Leads process gas across the top of a chamber lid, from a riser at its edge to the inlet of its gas plenum. Origin: lid centre, top face; x right, y rearward, in mm.

- Lid: a flat disc 352 across and 25 thick. It swings up 75° with everything on it.
- Gas rises at (-166.5, -25) and goes down at (-108, -25), through 3.5 holes. Round each hole the lid holds an O-ring of 1.5 cord.
- A switch guard, 44.45 x 30 and turned 45°, stands at (-93, 21).
- Two cheeks bear on end faces at y = -62 and y = 41, with fixing points at x = -140, 13 high.
- A post with an M8 stud 18 long stands at (-107, -54), its foot 24 above the lid.
- CHF3, CF4, argon and oxygen, 100 sccm, below atmospheric pressure.
- Room: within 206 of the lid's centre.
- 200 a year.

Gas has to travel 58.5 mm sideways between two holes in the lid without leaking. A milled PVDF block does this with drilled passages, and PVDF needs no coating against these gases.

- **Passage:** two 3.5 mm holes rise from the flat underside into one 4.8 mm cross bore at mid height, 12 mm up. The bore is drilled from one side only, so a single M6 plug closes it.
- **Sealing:** the O-rings lie in the lid, so the block needs only a flat face. Its two M4 screws stand on opposite sides of the gas line, each within about 20 mm of one seal, and press both. Their heads are sunk 7 mm.
- **Outline:** one corner is cut away at 45°, which leaves 3.9 mm to the switch guard. The inside corner has a 7 mm radius for the cutter.
- **Attachments:** M4 threads in both end faces take the cheeks. An M8 thread 20 mm deep takes the post's 18 mm stud.

CAD program (FreeCAD, mm):

```python
"""Feed block."""

from math import radians, tan
import FreeCAD as App
import Part
from FreeCAD import Vector

X = Vector(1, 0, 0)
Y = Vector(0, 1, 0)
Z = Vector(0, 0, 1)
GAS_UP, GAS_DOWN, GAS_D = (-166.5, -25), (-108, -25), 3.5
FEED_X, FEED_Y, FEED_H, FEED_WAY_D, FEED_SCREWS = (-177, -97), (-62, 41), 24, 4.8, [(-120, -38), (-156, -8)]
CHEEK_HOLE = (-140, 13)
POST_AT = (-107, -54)
POST_STUD = 18
CLEARANCE = {3: 3.4, 4: 4.5, 5: 5.5, 6: 6.6, 8: 9, 10: 11}
CAP_HEAD = {3: (5.5, 2.5), 4: (7, 3), 5: (8.5, 4), 6: (10, 5), 10: (16, 8)}  # across, key


def drill(body, d, places, way, depth):
    for at in places:
        body = body.cut(Part.makeCylinder(d / 2, depth, Vector(*at), way))
    return body


def drill_point(body, d, at, way, angle=118):
    return body.cut(Part.makeCone(d / 2, 0, d / 2 / tan(radians(angle / 2)), Vector(*at), way))


def tap(body, thread, places, way, depth):
    return drill(body, thread, places, way, depth)


def clear(body, thread, places, way, depth, sunk=0):
    """Clearance holes, counterbored for a cap screw if sunk."""
    body = drill(body, CLEARANCE[thread], places, way, depth)
    if sunk:
        body = drill(body, CAP_HEAD[thread][0] + 1, places, way, sunk)
    return body


def make_feed_block():
    """Carries the gas from the lid's edge to its plenum."""
    (left, right), (front, back), nook = FEED_X, FEED_Y, (-131, 22)
    outline = [(left, front), (right, front), (right, -12), nook, (nook[0], back), (left, back), (left, front)]
    feed = Part.Face(Part.makePolygon([Vector(x, y, 0) for x, y in outline])).extrude(Z * FEED_H)

    def in_nook(edge):
        return edge.CenterOfMass.distanceToPoint(Vector(*nook, FEED_H / 2)) < 0.01

    feed = feed.makeFillet(2, [e for e in feed.Edges if e.BoundBox.ZLength > FEED_H / 2 and not in_nook(e)])
    feed = feed.makeFillet(7, [e for e in feed.Edges if in_nook(e)])

    feed = drill(feed, GAS_D, [(*GAS_UP, 0), (*GAS_DOWN, 0)], Z, FEED_H / 2 + 4)
    feed = drill(feed, FEED_WAY_D, [(right, GAS_UP[1], FEED_H / 2)], -X, right - GAS_UP[0] + 4)
    feed = drill_point(feed, FEED_WAY_D, (GAS_UP[0] - 4, GAS_UP[1], FEED_H / 2), -X)
    feed = tap(feed, 6, [(right, GAS_UP[1], FEED_H / 2)], -X, 9)
    feed = clear(feed, 4, [(x, y, FEED_H) for x, y in FEED_SCREWS], -Z, FEED_H, 7)
    feed = tap(feed, 4, [(CHEEK_HOLE[0], front, CHEEK_HOLE[1])], Y, 10)
    feed = tap(feed, 4, [(CHEEK_HOLE[0], back, CHEEK_HOLE[1])], -Y, 10)
    feed = tap(feed, 8, [(*POST_AT, FEED_H)], -Z, POST_STUD + 2)
    return feed.removeSplitter()


result = make_feed_block()
Part.show(result)
```
